A chain-drawn shuttle runs between two tracks along a conveyor. The tracks rest on trestles up to 864 mm apart. This part ties them together about halfway between trestles. Heights are from the underside of the chain's slide bar, on the conveyor's centreline.

- Slide bar: 40 mm wide, 20 mm high, running through on the centreline.
- Tracks: channels 60 mm high and 40 mm deep, open towards each other. Outer faces are 300 mm apart and undersides at +60 mm.
- The shuttle is 216 mm wide down to +59 mm, and 176 mm wide from there down to +50 mm. The chain and its attachments run under it, above the slide bar.
- The returning chain's top is at -134 mm.
- Load: 350 N up or down on each track, at mid-depth of the channel.
- Dusty hall; 480 a year.

The two tracks and the slide bar have to be joined without touching the shuttle that runs between them. A flat U does it in one piece, laser cut from 8 mm S235 and welded to all three.

The crossbar lies under the slide bar and is 30 mm deep, far above the returning chain. With 350 N acting 110 mm outside the bar's edge, it sees 38.5 N m / 1200 mm³ = 32 MPa.

The uprights rise 60 mm to the tracks' undersides. At the top they are 35 mm wide, with their inner corners 115 mm from the centreline, 5 mm behind the tracks' edges. Their inner edges slope, so they widen to 60 mm at the crossbar, where the bending is greatest. At +59 mm this leaves the shuttle 6.6 mm each side. The tracks' edges, which guide it sideways, stand 2 mm away, so a shuttle that wanders meets them first. Uprights of 40 mm, the full depth of a channel, leave it only 1.7 mm, and it catches the yokes 0.3 mm before it meets the tracks. The outer edges are straight and flush with the tracks, 300 mm apart.

The part in build123d (millimetres):

```python
"""Track yoke, lying flat: Y is the height from the slide bar's underside."""

from build123d import *

Z = Vector(0, 0, 1)
TRACK = (60, 40, 3)
TRESTLE_HIGH = 420
TRACK_OUT, TRACK_TOP = 150, 540
TRACK_LOW = TRACK_TOP - TRACK[0]
YOKE_T = 8
YOKE_BACK = 5  # behind the tracks' edges, so that these guide the shuttle and the yoke stays clear of it


def plate(outline, thickness, *holes, radius=0):
    """A flat piece on Z = 0. The outline is (wide, long) or a list of corners; holes are (diameter, places)."""
    with BuildPart() as piece:
        with BuildSketch() as flat:
            if isinstance(outline, list):
                Polygon(*outline, align=None)
            else:
                Rectangle(*outline)
            if radius:
                fillet(flat.vertices(), radius)
            for d, places in holes:
                with Locations(*places):
                    Circle(d / 2, mode=Mode.SUBTRACT)
        extrude(amount=thickness, dir=Z)
    return piece.part


high, inside = TRACK_LOW - TRESTLE_HIGH, TRACK_OUT - TRACK[1]
half = [(TRACK_OUT, -30), (TRACK_OUT, high), (inside + YOKE_BACK, high), (inside - 20, 0)]

result = plate(half + [(-x, y) for x, y in reversed(half)], YOKE_T)
```
